Cap the front of an air valve and house its hand override; 70,000 a year, air at 7 bar. Datum: spool axis at the body's front face, (x, z) in mm.

Body face: x ±12.25, z −15 (the base's deck) to 22. Openings: piston chamber Ø18 at (0, 0), whose piston comes up to 0.3 past the face, supply Ø4 at (2.5, 13), pilot air Ø4 at (−4, 13). M2.5 threads: (8.75, 18.25), (−8.75, −10.5). A 22.2 x 33.9 gasket works at 0.8 thick.

Upright button at x 0, Ø6.1, top at z 21.9, travel 2.3 down. Its O-rings, 1.5 cord on roots of 3.7 and 3.8, rest at z 8 and 15.4. At rest the chamber takes pilot air from below the lower ring; pressed, supply air from between the rings. Spring Ø5.4, seat at z −4. A 1.5 x 10 cross pin at z 17.95, 2.25 off the button's axis, retains it.

Below, a clip tab 10 wide, which may point either way, reaches z −13.6, 15 to 25 mm forward.

Ducts, screw seats and a smooth bore in one piece call for moulding; PBT-GF30 is stiff enough for the 0.2 kN that 7 bar puts on the chamber's gasket area. The casing is 23 long. A 1 mm rim meets the body and leaves 0.8 for the gasket, which clears the piston by 0.5.

The button's bore stands 18.5 forward, behind a front wall of 1.1 mm at its thinnest. It is 6.4 at the top and narrows by 0.5 degrees a side, which squeezes the O-rings by 17 to 20 %.

The lower ring travels from z 8 to 5.7, so the chamber's duct enters halfway, at 6.85. It shrinks from 1.9 to 1.0 there to spare the ring. Supply air enters at z 11.7. Pilot air must reach the bore's foot, so a 2.4 duct is drilled on a slant after moulding.

Side pockets core out the thick places. The screws seat in pockets 20 and 18 from the joint. A notch 12 wide and 1.2 high clears the clip's tab.

The model, in CadQuery:

```python
"""Front casing."""

from math import radians, tan
import cadquery as cq

SQUEEZED = 0.8
DECK = 57
CLIP_TAB = 10
VALVE_Z = 72
VALVE_W = 24.5
VALVE_TOP = 22
CASING_SOLE = DECK + SQUEEZED - VALVE_Z
PASSAGE_Z = 13
SIGNAL_X = -4
CASING_SCREWS = [(8.75, 18.25), (-8.75, -10.5)]
FRONT_L, FRONT_BUTTON, FRONT_SEATS, CHIN = 23, 18.5, (20, 18), (4.5, 7.2)
FIELD, FIELD_L = [(-4, 4), (4, 11)], 0.3        # sunk in the front casing's face
DUCT_D, DUCT_TIP, DUCT_X, OUT_Z, FEED_D, FEED_Z = 1.9, 1, 1.6, 6.85, 1.6, 11.7
BUTTON_BORE = 6.4
BUTTON_FLOOR = -4
STOPPER_D, STOPPER_L, STOPPER_OFF, STOPPER_X, STOPPER_Z = 1.5, 10, 2.25, -4.6, 17.95            # above both seals, in the open air
X, Y, Z = cq.Vector(1, 0, 0), cq.Vector(0, 1, 0), cq.Vector(0, 0, 1)


def centred(u, v, w, h):
    return [(u - w / 2, v - h / 2), (u + w / 2, v + h / 2)]


def inset(points, by):
    """A rectangle with its edges moved inward."""
    (a, b), (c, d) = points
    return [(a + by, b + by), (c - by, d - by)]


def prism(plane, offset, points, depth, angle=0, r=0):
    """An outline drawn out along the plane's normal, narrowing by the draft angle."""
    if len(points) == 2:
        (a, b), (c, d) = points
        points = [(a, b), (c, b), (c, d), (a, d)]
    outline = cq.Sketch().polygon(points + points[:1])
    if r:
        outline = outline.vertices().fillet(r)
    return cq.Workplane(plane).workplane(offset=offset).placeSketch(outline).extrude(depth, taper=angle)


def pin(at, way, d, length, angle=0):
    """A round hole or boss, narrowing by the draft angle."""
    at = cq.Vector(at)
    if angle:
        return cq.Solid.makeCone(d / 2, d / 2 - length * tan(radians(angle)), length, at, way)
    return cq.Solid.makeCylinder(d / 2, length, at, way)


CASING = [(-VALVE_W / 2, CASING_SOLE), (VALVE_W / 2, VALVE_TOP)]
# each is listed as side, x of the floor, outline
FRONT_POCKETS = [
    (1, 4.5, [(-20.8, -5.5), (-17, -11.8), (-3, -11.8), (-3, 14.2), (-20.8, 14.2)]), (1, 3.7, [(-14, -5), (-3, 14.2)]),
    (1, -5.8, [(-19.5, -7.7), (-17, -11.8), (-3, -11.8), (-3, -7.7)]), (-1, -6, [(-20.8, -6.2), (-3, 19.8)]), (-1, -4.6, [(-20.8, -6.2), (-9, 19.8)]),
    (-1, -0.5, [(-3, 14.3), (-3, 19.8), (-14, 19.8), (-14, 5.6)]), (-1, -0.5, [(-3, 8), (-14, -0.7), (-14, -6.2), (-3, -6.2)]), (-1, 5.8, [(-14, 15.7), (-3, 19.8)])]


def casing():
    """The drafted block with its joint recess, bores, ducts, pockets and screw holes."""
    p = (
        prism("XZ", 0, CASING, FRONT_L, 0.5, 0.6)
        .cut(prism("XZ", 0, inset(CASING, 1), SQUEEZED, r=0.6))
        .cut(pin((0, -FRONT_BUTTON, VALVE_TOP), -Z, BUTTON_BORE, VALVE_TOP - BUTTON_FLOOR, 0.5))
        .cut(pin((DUCT_X, 0, FEED_Z), -Y, FEED_D, FRONT_BUTTON, 0.55))
        .cut(pin((DUCT_X, 0, OUT_Z), -Y, DUCT_D, FRONT_BUTTON - 4.5, 0.55))
        .cut(pin((DUCT_X, 0, OUT_Z), -Y, DUCT_TIP, FRONT_BUTTON))            # small where the button's seal crosses it
    )
    for s, floor, outline in FRONT_POCKETS:
        p = p.cut(prism("YZ", s * VALVE_W / 2, outline, floor - s * VALVE_W / 2, 0.6, 0.8))
    p = p.cut(pin((STOPPER_X, STOPPER_OFF - FRONT_BUTTON, STOPPER_Z), X, STOPPER_D, STOPPER_L))
    for x, z in CASING_SCREWS:
        p = p.cut(pin((x, 0, z), -Y, 2.7, FRONT_L, -0.55))
    return p


SLANT, SLANT_D = (cq.Vector(SIGNAL_X, -SQUEEZED, PASSAGE_Z), cq.Vector(0, -FRONT_BUTTON, BUTTON_FLOOR + 3)), 2.4


def front_moulding():
    half, face = VALVE_W / 2, -FRONT_L
    chin = [(face, CASING_SOLE + CHIN[1]), (face, CASING_SOLE), (face + CHIN[0], CASING_SOLE)]
    p = casing().cut(prism("YZ", -half, chin, VALVE_W))
    for (x, z), seat in zip(CASING_SCREWS, FRONT_SEATS):
        s = 1 if x > 0 else -1
        p = p.cut(prism("XZ", FRONT_L, centred(x + 2 * s, z + 2 * s, 10, 10), seat - FRONT_L, 1, 2.5))
    return (
        p.cut(prism("XZ", FRONT_L, centred(half, CASING_SOLE, 5, 14), FRONT_SEATS[1] - FRONT_L, 1, 1))
        .cut(prism("XZ", FRONT_L, FIELD, -FIELD_L, 10, 0.6))
        .cut(prism("XZ", FRONT_L, centred(0, CASING_SOLE, CLIP_TAB + 2, 2.4), -9, 1, 0.5))     # room for a clip that is put in back to front
    )


way = (SLANT[1] - SLANT[0]).normalized()
result = front_moulding().cut(
    pin(SLANT[0] - way, way, SLANT_D, (SLANT[1] - SLANT[0]).Length)     # pilot air, to the foot of the button's bore
)
```
